On a cart's turning drive this guard screens the outer side of an open pinion, 144 mm across the tips, that reaches 74 mm above its mounting plate, and it carries a grease nozzle for the teeth. Measured from the pinion's axis, two M6 threads in the plate lie 101 mm outward and 50 mm to each side, and the large gear meshes on the inner side. The nozzle has an M10 shank, reaches 44 mm inward from the wall that holds it, must end about 3 mm from the tips, and sits 44 mm above the plate. A cover lies 82 mm above the plate; 12 guards are needed a year.

The nozzle fixes the wall: 72 + 3 + 44 puts its inner face 119 from the pinion's axis. From there two side flanges, 90 deep, reach in to 31 from the pinion's axis, beside its outer teeth, and stop short of the gear. The guard is 190 wide, which leaves 21 beside the tips.

At 78 high it covers the pinion and stays 4 under the cover. A third flange, 35 deep, is the foot, with two 7 holes for the M6 screws; an 11 hole takes the nozzle.

It carries almost nothing, so 2 mm DC01 does. One laser-cut blank with three folds and open corners needs no welding. It is tumbled and powder coated.

The part in OpenSCAD (millimetres):

```openscad
/*
Pinion guard.

The origin is the middle of the wall's outer face, 39 above the mounting plate and 121 outward from the pinion's axis.
y points up and z toward the pinion.
*/

$fn = 96;

M6_CLEAR = 7;
M10_CLEAR = 11;
GUARD_T = 2;
GUARD = [190, 78];
GUARD_LEGS = [90, 35];
GUARD_SCREW = [50, 20];
NOZZLE_UP = 5;
BOTH = [-1, 1];
eps = 0.01;

// legs: outside heights of the flanges on the +x, +y, -x and -y sides
PINION_GUARD_LEGS = [GUARD_LEGS[0], 0, GUARD_LEGS[0], GUARD_LEGS[1]];

// How far the flat face reaches toward each side before its bend begins.
function flat_reach(size, t, legs) =
    [for (k = [0:3]) size[k % 2] / 2 - (legs[k] > 0 ? 2 * t : 0)];

function arc(r, centre, from, to) =
    let (n = $fn / 4)
    [for (i = [0:n]) let (a = from + (to - from) * i / n) centre + r * [cos(a), sin(a)]];

// Section of a bend and its flange, with a tail that lies in the flat face.
module flange_profile(t, leg) {
    polygon(concat(
        [[-t, 0]],
        arc(2 * t, [0, 2 * t], -90, 0),
        [[2 * t, leg], [t, leg]],
        arc(t, [0, 2 * t], 0, -90),
        [[-t, t]]
    ));
}

// A sheet whose outer face lies on z = 0, with flanges folded toward +z and open corners.
module folded(size, t, legs) {
    reach = flat_reach(size, t, legs);
    translate([-reach[2], -reach[3], 0])
        cube([reach[0] + reach[2], reach[1] + reach[3], t]);
    for (k = [0:3])
        if (legs[k] > 0)
            rotate([0, 0, 90 * k])
                translate([reach[k], reach[(k + 1) % 4], 0])
                    rotate([90, 0, 0])
                        linear_extrude(height = reach[(k + 1) % 4] + reach[(k + 3) % 4])
                            flange_profile(t, legs[k]);
}

difference() {
    folded(GUARD, GUARD_T, PINION_GUARD_LEGS);
    for (s = BOTH)
        translate([s * GUARD_SCREW[0], -GUARD[1] / 2 - eps, GUARD_SCREW[1]])
            rotate([-90, 0, 0])
                cylinder(d = M6_CLEAR, h = GUARD_T + 2 * eps);
    translate([0, NOZZLE_UP, -eps])
        cylinder(d = M10_CLEAR, h = GUARD_T + 2 * eps);
}
```
